An operator slides steel sheets by hand along a table until their side touches a hardened pin. This part holds the pin.

Measure from the outer face of the table's last support tube, which is 40 mm square with a 2.5 mm wall. The sheet's edge must come to rest 25 mm outside that face. The sheet's underside is 24 mm above the tube's top, and it is up to 6 mm thick. The pin is 12 mm in diameter and 80 long, and should stand clear above the thickest sheet. Nothing may rise above the tube's top except the pin.

A careless push with a 147 kg sheet may put 500 N on the pin. It must not work loose, as blank positions depend on it. The table is painted. 120 a year.

The pin's centre has to be 25 + 6 = 31 mm from the tube's face. A solid block of S235, 40 x 40 and 50 long, reaches past it and leaves 13 mm of steel outside the pin. It is sawn from square bar and matches the tube's height, so it is welded on flush, top and bottom.

The hole goes right through and is reamed 0.02 mm under size, so the pin is pressed in over almost the full 40 mm. With its foot level with the block's underside, the pin stands 40 mm above the top: 10 mm more than the upper face of a 6 mm sheet.

The sheet pushes about 27 mm above the block. 500 N there bends the pin with 13.5 N m, or 80 MPa, which a hardened pin takes without a set. A tube or a bent plate would give the pin far less length to sit in.

The part in OpenSCAD (millimetres):

```openscad
// Side stop lug. It meets the tube's outer face at x = -25; the tube's top is at z = 40.

$fn = 96;

TIGHT = 0.02;  // a dowel's hole is reamed so much under size
STRIPS = 5;
STRIP_W = 390;
SLOT_W = 125;
STRIP_PITCH = STRIP_W + SLOT_W;
TABLE_W = STRIPS * STRIP_PITCH - SLOT_W;
SHEET_W = 2500;

// the sheet's third register point
SIDE_STOP_W = 40;
SIDE_STOP_H = 40;
SIDE_STOP_LONG = 50;
SIDE_STOP_PIN = 12;
SIDE_STOP_PIN_X = (SHEET_W + SIDE_STOP_PIN - TABLE_W - SIDE_STOP_LONG) / 2;

eps = 0.01;

// A through hole from z = 0 down, with a 45 degree countersink at its mouth.
module reamed(d, thick, under = 0, edge = 0.5) {
    countersink = d + 2 * edge;

    translate([0, 0, -thick - 1])
        cylinder(d = d - under, h = thick + 2);
    translate([0, 0, -countersink / 2])
        cylinder(r1 = 0, r2 = countersink / 2 + eps, h = countersink / 2 + eps);
}

module side_stop_lug() {
    difference() {
        translate([-SIDE_STOP_LONG / 2, -SIDE_STOP_W / 2, 0])
            cube([SIDE_STOP_LONG, SIDE_STOP_W, SIDE_STOP_H]);
        translate([SIDE_STOP_PIN_X, 0, SIDE_STOP_H])
            reamed(SIDE_STOP_PIN, SIDE_STOP_H, under = TIGHT);
    }
}

side_stop_lug();
```
